One closing piece a year for the upper end of a robot's sheet-metal body, 204 mm wide. It ties the two side walls together and carries the lean sensors. Positions are from the body's front and its middle. Each wall ends in an inward fold with two M3 nuts, 93 mm from the middle, 14 and 64 mm back. The rear panel's front face is 78.5 mm back, and one M3 screw comes through it in the middle, 9 mm below the roof. A 60 g sensor block hangs underneath on two M3 screws, 62 mm back, 12 mm to one side and 4 mm to the other. A foam block that steadies the battery is glued under the front half. The battery slides in from the front; its tabs reach to 26 mm below the roof. A fuse holder is then brought in from the front and pushed down onto one of the 6 mm tabs; it reaches to 22 mm below the roof. The safety line doesn't pull on this part.

With no line load to carry, thin sheet will do: 5052 of 1.5 mm, which folds well. A bare sheet would flex under the sensors, so both long edges are folded down by 14 mm.

The folds run the full 204 mm. The rear one has a 4.2 mm hole for a clinch nut, which takes the rear panel's screw. The front one ends 12 mm above the battery's tabs, so the battery still slides in beneath it. Over the fuse holder it leaves 8 mm, of which the holder needs 6 mm to lift off its tab. The short ends stay flat, because the walls' own folds lie there.

The web is 78.5 mm deep and meets the rear panel's face. Four 3.4 mm holes lie over the nuts in the walls, and two more hold the sensor block from above, so every screw is reached from outside. The blank is laser-cut with all its holes, bent on the press brake and tumbled.

The part in CadQuery (millimetres):

```python
"""Top, drawn upside down: the roof's outer face lies on z = 0, and the folds rise from it.
The origin is the middle of the web; the body's front lies toward +y, and the robot's own left toward +x."""

import cadquery as cq

CLEAR = {3: 3.4, 4: 4.5, 5: 5.5}
BODY_W = 204
BODY_D = 80
SHEET, BEND_R, LIP, LIP_HOLE = 1.5, 1.5, 14, 9
FRAME_D = BODY_D - SHEET
LIP_X = BODY_W / 2 - LIP_HOLE
CLINCH_HOLE = {3: 4.2, 5: 6.4}
END_SCREWS_Y = (14, 64)
BLOCK_Y = 56
BLOCK_SCREWS = [(-12, 6), (4, 6)]

END_HOLES = [(s * LIP_X, y) for s in (-1, 1) for y in END_SCREWS_Y]

holes = END_HOLES + [(x, BLOCK_Y + y) for x, y in BLOCK_SCREWS]

inside = (
    cq.Workplane("XY", origin=(0, 0, SHEET))
    .box(BODY_W, FRAME_D - 2 * SHEET, LIP - SHEET, centered=(True, True, False))
    .edges("|X and <Z")
    .fillet(BEND_R)
)

tray = (
    cq.Workplane("XY")
    .box(BODY_W, FRAME_D, LIP, centered=(True, True, False))
    .edges("|X and <Z")
    .fillet(BEND_R + SHEET)
    .cut(inside)
)

# screw holes in the web
tray = (
    tray.copyWorkplane(cq.Workplane("XY"))
    .pushPoints([(x, FRAME_D / 2 - y) for x, y in holes])
    .circle(CLEAR[3] / 2)
    .cutBlind(SHEET)
)

# clinch nut in the rear lip
clinch = (
    cq.Workplane("XZ", origin=(0, -FRAME_D / 2, LIP_HOLE))
    .circle(CLINCH_HOLE[3] / 2)
    .extrude(-SHEET)
)

result = tray.cut(clinch)
```
